- Inner half of a motorised toy foot. Datum: x inward from the seam, y back from the ankle, z above the floor. Sizes in mm.
- Leg: bore 6.52, x 21.65–23.4, at z 25. The foot rocks ±10° in a wide hem; gaps under 5.
- Wheel, 29 across, to x 9.3, axis (y 26, z 14.5): hub journal 5.2 across, x 12.8–17.3. Its axle ends at x 19 and must not creep out.
- Roller, 10 across and 14 long, axis (−26, 5), on a 2 mm pin that ends at x 12.
- Motor bracket's back at x 17.05, axis (−5.2, 15.4), with a 6.1 bearing projecting.
- Outer half: boss end 4.9 across, 1 long, at (−36.2, 6.6); link boss 5.2 across, to x 3.4, at (11, 29.5). Each takes a 2.6 screw from this side. A link eye, 8.4 across, turns on the latter; two 1 mm wires enter on top.
- Weight on the foot: 4.7 N.
- 100,000 a year.

This half closes the foot and must also hold the ends of everything inside, so its ribs and bosses all point at the seam and draw with the ABS moulding.

The wheel's hub runs in a 5.45 mm bore. That bore ends at x 19.3, which traps the axle with 0.3 mm to spare. A ring stands just behind the motor's bracket and leaves a hole for the rear bearing. A boss with a 2.12 mm bore takes the roller's pin.

The sole is 1.3 mm thick and 2 mm off the floor, open only for wheel and roller. The ankle trunnion is 6.4 mm across and cored from inside, so that it doesn't sink.

Above the foot, a drum of 21.7 mm radius turns with it and fills the leg's hem, to keep fingers out. Both screws sink into wells from this side. The one at the link clamps against the other half's boss, so the link stays free between the two.

CAD program (FreeCAD, mm):

```python
"""Left foot inner. The origin lies on the floor under the ankle, at the seam. Here x runs outward, so this half lies at negative x; way is -1 for this half and 1 for the outer one."""

import math
import FreeCAD as App
import Part
from FreeCAD import Vector

THIN = 1.6  # walls, and the seats under the screws' heads
DRAFT, RIB_DRAFT = 0.7, 0.6
FIT = 0.1  # gap at each face of a trapped piece
RUN = 0.25  # play on the diameter of a plain bearing
LEAD_IN = 0.3  # chamfer on pegs and bores
CLEAR, BOSS_D, WELL_D, TUBE_D = 2.9, 5.2, 5.6, 8.4
SPIGOT = 1  # a boss enters the other half so far
SEAT = SPIGOT + THIN  # from the seam to the screw's head
ANKLE_Z = 25
MODULE = 0.5
STAGES = [(8, 32), (8, 32), (9, 36)]  # teeth of pinion and wheel, from the motor on
MOTOR_X = sum(MODULE * sum(stage) / 2 for stage in STAGES)
CASE_T = 1.2
AXLE_L = 38
LINK_OFFSET = (11, 4.5)
LINK_X = (-3.2, -0.2)
LINK_EYE_D = 8.4
LINK_FOOT = (LINK_OFFSET[0], ANKLE_Z + LINK_OFFSET[1])
TRUNNION_D, TRUNNION_X, LUG_D = 6.4, (21.4, 23.3), 8.6
SOLE_Z, SOLE_T = 2, 1.3
TOE = [(-40.8, 1.5), (-43.5, 7), (-42, 13), (-36.8, 19), (-29.3, 23.1), (-20.5, 25.4), (-10, 26.3), (0, 23), (6, 12), (0, 2), (-15, -1.5), (-32, -1.3)]
TOE_PEAK, TOE_HALF = (-18, 10), 21.6
HEEL = [(-12, 0), (-19, 6), (-20.3, 15), (-18, 24), (-11, 28.4), (2, 29.8), (16, 31), (29, 31.6), (40.5, 29), (44.4, 17), (44, 6), (39, -0.4), (22, -1), (4, -1)]
HEEL_PEAK, HEEL_HALF = (8, 14), 21.2
CUFF = [(0, 21.7), (8, 21.2), (13, 19.7), (17, 16.9), (19.3, 13)]  # (x, radius) of the drum on the foot that fills the shin's hem, so that no finger gets under it
CUFF_Y, CUFF_TOP, CUFF_FOOT = 2.1, [(-19, 31.1), (21, 36)], 18  # its axis, its top, and where it ends inside the foot
WELT_Z, WELT_W, WELT_DEPTH = 6.4, 0.8, 0.35
TOE_CREASE, TOE_CREASE_X = [(-43, 13.3), (-31, 17.2)], 8.5
TOE_SCREW = (-36.2, 6.6)
LUG_SEAT, WIRE_SLOT = 0.2 - LINK_X[0] + THIN, (-2.2, 0.8)
FOOT_BOX_X, FOOT_BOX_TILT, AXLE_Y = 9.2, 1.7, 26
WHEEL_D = 29
WHEEL_Z = (-18.5, -8)
WHEEL_HUB_D = 6.4
WHEEL_END = (-26.5, -22)
WHEEL_GAP = 10.4  # half of the opening in the sole
ROLLER_Y, ROLLER_D, ROLLER_L, ROLLER_PIN = -26, 10, 14, (2, 24)
DC_MOTOR_BODY = 25
DC_MOTOR_BOSS = 6.1
TOLERANCE = 1e-7  # of fuse, cut and common
way = -1

# The foot is drawn in its side view: x along the foot, y up, z outward. It is turned upright at the end.


def merged(shape):
    """The shape with its split faces and edges made whole."""
    unify = Part.ShapeUpgrade.UnifySameDomain(shape, True, True, True)
    unify.build()
    return unify.shape()


def joined(shape, *others):
    return merged(shape.fuse(others, TOLERANCE))


def without(shape, *others):
    return merged(shape.cut(others, TOLERANCE))


def swell(n, wide, high, steps, lean):
    """Even steps along a quarter of a superellipse of fullness n, from its foot to its crown, as shares of its width and height; it leans in from the foot, for draft."""
    turns = [k * math.pi / 400 for k in range(201)]
    fine = [(math.cos(t) ** (2 / n) * (1 - math.tan(math.radians(lean)) * high / wide * math.sin(t) ** (2 / n)), math.sin(t) ** (2 / n)) for t in turns]
    run = [0]
    for a, b in zip(fine, fine[1:]):
        run.append(run[-1] + math.hypot((b[0] - a[0]) * wide, (b[1] - a[1]) * high))
    shares = []
    for k in range(steps):
        s = run[-1] * k / steps
        i = sum(r <= s for r in run) - 1
        part = (s - run[i]) / (run[i + 1] - run[i])
        shares.append(tuple(a + (b - a) * part for a, b in zip(fine[i], fine[i + 1])))
    return shares


def closed_spline(points):
    curve = Part.BSplineCurve()
    curve.interpolate(points, PeriodicFlag=True)
    return curve.toShape()


def contour(points, inset=0):
    """A closed curve through points, moved inward by inset."""
    curve = closed_spline([Vector(*p) for p in points])
    if not inset:
        return curve
    turn = inset * math.copysign(1, sum(a[0] * b[1] - a[1] * b[0] for a, b in zip(points, points[1:] + points[:1])))
    count = 2 * len(points)
    spots = [curve.getParameterByLength(curve.Length * k / count) for k in range(count)]
    return closed_spline([curve.valueAt(t) + Vector(0, 0, turn).cross(curve.tangentAt(t)) for t in spots])


def pillow(points, peak, height, n, inset=0, past=0.5):
    """A smooth half body that swells from an outline to its peak. With inset: the same under its skin, reaching past the seam."""
    rim, peak, high = contour(points, inset), Vector(*peak), height - inset
    wide, past = min((Vector(*p) - peak).Length for p in points), past * (inset > 0)
    rings = []
    for s, h in swell(n, wide, high, 10 if n < 4 else 14, 1.5):
        ring = rim.scaled(s, peak).translated(Vector(0, 0, way * (h * (high + past) - past)))
        rings.append(Part.Wire([ring]))
    return Part.makeLoft(rings, True, False, False, 8)


def grown(points, grow):
    """A polygon's corners, anticlockwise, with each side moved outward."""
    if sum(a[0] * b[1] - a[1] * b[0] for a, b in zip(points, points[1:] + points[:1])) < 0:
        points = points[::-1]
    corners = [Vector(*p) for p in points]
    normals = [(b - a).normalize().cross(Vector(0, 0, 1)) for a, b in zip(corners, corners[1:] + corners[:1])]
    return [p + (m + n) * (grow / (1 + m.dot(n))) for p, m, n in zip(corners, normals[-1:] + normals, normals)]


def figure(points, grow, z):
    """A polygon, grown outward, at height z."""
    corners = [p + Vector(0, 0, z) for p in grown(points, grow)]
    return Part.makePolygon(corners + corners[:1])


def prism(points, start, end, draft=0):
    """A polygon drawn out from start to end; with draft it grows on its way."""
    grow = abs(end - start) * math.tan(math.radians(draft))
    return Part.makeLoft([figure(points, 0, start), figure(points, grow, end)], True, True)


def post(at, d, start, end, draft=DRAFT):
    """A boss, pin or hole, d across at start; with draft it grows toward end."""
    long = abs(end - start)
    base, axis = Vector(*at, start), Vector(0, 0, math.copysign(1, end - start))
    if not draft:
        return Part.makeCylinder(d / 2, long, base, axis)
    return Part.makeCone(d / 2, d / 2 + long * math.tan(math.radians(draft)), long, base, axis)


def turned(profile, at, start, end):
    """A profile of (radius, height) turned about its axis, with its height running from start toward end."""
    up = math.copysign(1, end - start)
    points = [Vector(at[0] + r, at[1], start + up * h) for r, h in profile]
    return Part.Face(Part.makePolygon(points + points[:1])).revolve(Vector(*at, start), Vector(0, 0, 1), 360)


def peg(at, d, start, end):
    """A pin with a lead-in at its end."""
    long = abs(end - start)
    profile = [(0, 0), (d / 2, 0), (d / 2, long - LEAD_IN), (d / 2 - LEAD_IN, long), (0, long)]
    return turned(profile, at, start, end)


def hole(at, d, start, end, draft=0):
    """A hole with a lead-in at its mouth; with draft it narrows toward its end."""
    deep = abs(end - start)
    profile = [(0, -0.2), (d / 2 + LEAD_IN + 0.2, -0.2), (d / 2, LEAD_IN), (d / 2 - deep * math.tan(math.radians(draft)), deep), (0, deep)]
    return turned(profile, at, start, end)


def oblong(x0, x1, y0, y1):
    return [(x0, y0), (x1, y0), (x1, y1), (x0, y1)]


def band(line, width):
    """The outline of a strip along a line, with pointed ends."""
    a, b = [Vector(*p) for p in line]
    along = (b - a).normalize()
    side = along.cross(Vector(0, 0, width / 2))
    tip = along * (width / 3)
    return [(p.x, p.y) for p in (a - tip, a + side, b + side, b + tip, b - side, a - side)]


def well(at, seat=SEAT):
    """The hollow in which a screw's head lies."""
    return post(at, WELL_D, way * seat, way * 45)


def screw_holes(at, meet=SPIGOT):
    """The socket for the other half's boss, and the hole for the screw's shank."""
    return [post(at, BOSS_D - 0.3 + 2 * FIT, way * meet, way * (meet - 2 * SPIGOT), 0), post(at, CLEAR, way * (meet - 1), way * (meet + THIN + 1), 0)]


def cuff(inset=0):
    """Half of the drum that turns inside the shin's hem."""
    (front, low), (back, high) = CUFF_TOP
    side = [(way * (x - inset * x / CUFF[-1][0] - 0.5 * bool(inset) * (x == 0)), r - inset * (1 - 0.4 * (x / CUFF[-1][0]) ** 4)) for x, r in CUFF]
    slope = (high - low) / (back - front)
    points = [Vector(CUFF_Y, ANKLE_Z - r, x) for x, r in side]
    curve = Part.BSplineCurve()
    curve.interpolate(points)
    rest = Part.makePolygon([points[-1], Vector(CUFF_Y, ANKLE_Z, side[-1][0]), Vector(CUFF_Y, ANKLE_Z, side[0][0]), points[0]])
    profile = Part.Face(Part.Wire([curve.toShape(), *rest.Edges]))
    drum = profile.revolve(Vector(CUFF_Y, ANKLE_Z, 0), Vector(0, 0, 1), 360)
    bounds = [(-30, CUFF_FOOT), (30, CUFF_FOOT), *((y, low + slope * (y - front) - inset) for y in (30, -30))]
    return merged(drum.common((prism(bounds, -way, way * 25, -DRAFT),), TOLERANCE))


def foot_form(inset=0, drum=True):
    sole = SOLE_Z + inset * SOLE_T / THIN
    body = joined(pillow(TOE, TOE_PEAK, TOE_HALF, 2.7, inset), pillow(HEEL, HEEL_PEAK, HEEL_HALF, 6, inset))
    body = without(body, prism(oblong(-60, 60, -10, sole), -way, way * 25, DRAFT))
    if drum:
        body = joined(body, cuff(inset))
    return body


def foot_notches():
    """Openings in the sole for roller and wheel, and on top for link and wires."""
    top = SOLE_Z + SOLE_T + 0.8
    return [
        prism(oblong(ROLLER_Y - ROLLER_D / 2 - 0.7, ROLLER_Y + ROLLER_D / 2 + 0.7, 0, top), -way, way * (ROLLER_L / 2 + 0.2), -DRAFT),
        prism(oblong(AXLE_Y - WHEEL_GAP, AXLE_Y + WHEEL_GAP, 0, top), -way, FOOT_BOX_X + WHEEL_Z[0] + way * 0.8, -DRAFT),
        prism(oblong(LINK_FOOT[0] - 7, LINK_FOOT[0] + LINK_EYE_D / 2 + 0.6, LINK_FOOT[1], 40), 1, LINK_X[0] - 0.2),
        prism(oblong(*WIRE_SLOT, 29, 36), 1, -3),
    ]


def hanger_outline(grow, z):
    """The boss for the link's eye: round below, straight above."""
    x, y = LINK_FOOT
    r, top = TUBE_D / 2 + grow, y + 8 + grow
    corners = [Vector(x + r, y, z), Vector(x + r, top, z), Vector(x - r, top, z), Vector(x - r, y, z)]
    arc = Part.Arc(corners[-1], Vector(x, y - r, z), corners[0]).toShape()
    return Part.Wire([arc, *Part.makePolygon(corners).Edges])


def hanger():
    start, end = LINK_X[0] - 0.2, way * 25
    grow = abs(end - start) * math.tan(math.radians(RIB_DRAFT))
    return Part.makeLoft([hanger_outline(0, start), hanger_outline(grow, end)], True, True)


def foot_shell():
    tilt = math.radians(FOOT_BOX_TILT)
    axle, roller = (AXLE_Y, WHEEL_D / 2), (ROLLER_Y, ROLLER_D / 2)
    motor = (axle[0] - MOTOR_X * math.cos(tilt), axle[1] + MOTOR_X * math.sin(tilt))

    room = foot_form(THIN)
    room = without(room, post(TOE_SCREW, TUBE_D, -way, way * 25))
    room = without(room, hanger())  # the boss for the link's eye hangs from the cuff's top
    room = without(room, post(roller, 4.4, way * (ROLLER_L / 2 + 0.2), way * 25))
    # bearing for the wheel's hub, and a ring behind the motor
    room = without(room, post(axle, WHEEL_HUB_D + 2, FOOT_BOX_X + WHEEL_END[1] - 0.2, -25))
    room = without(room, post(motor, DC_MOTOR_BOSS + 3.2, FOOT_BOX_X - DC_MOTOR_BODY - CASE_T - 0.1, -25))

    shell = foot_form()
    under = foot_form(WELT_DEPTH, False)
    for line, start in (([(-50, WELT_Z), (50, WELT_Z)], -0.2), (TOE_CREASE, TOE_CREASE_X)):
        shell = without(shell, without(prism(band(line, WELT_W), way * start, way * 25, DRAFT), under))
    shell = joined(shell, post((0, ANKLE_Z), LUG_D + 0.5, 0, way * TRUNNION_X[0], -DRAFT))
    shell = joined(shell, peg((0, ANKLE_Z), TRUNNION_D, way * TRUNNION_X[0], way * TRUNNION_X[1]))
    shell = without(shell, room)
    shell = without(shell, *foot_notches())
    shell = without(shell, post((0, ANKLE_Z), TRUNNION_D - 2 * THIN, way * (TRUNNION_X[1] - THIN), 0, RIB_DRAFT))
    shell = without(shell, hole(roller, ROLLER_PIN[0] + 0.12, way * (ROLLER_L / 2 + 0.2), way * (ROLLER_PIN[1] / 2 + 0.2), RIB_DRAFT))
    shell = without(shell, well(TOE_SCREW), *screw_holes(TOE_SCREW))
    shell = without(shell, well(LINK_FOOT, LUG_SEAT), post(LINK_FOOT, CLEAR, 0, -10, 0))
    shell = without(shell, hole(axle, WHEEL_HUB_D - 1.2 + RUN, FOOT_BOX_X + WHEEL_END[1] - 0.2, -AXLE_L / 2 - 0.3, RIB_DRAFT))
    return without(shell, post(motor, DC_MOTOR_BOSS + 0.6, -10, -AXLE_L / 2, 0))


def make_left_foot_inner():
    return foot_shell().rotated(Vector(0, 0, 0), Vector(1, 1, 1), 120)


result = make_left_foot_inner()
Part.show(result)
```
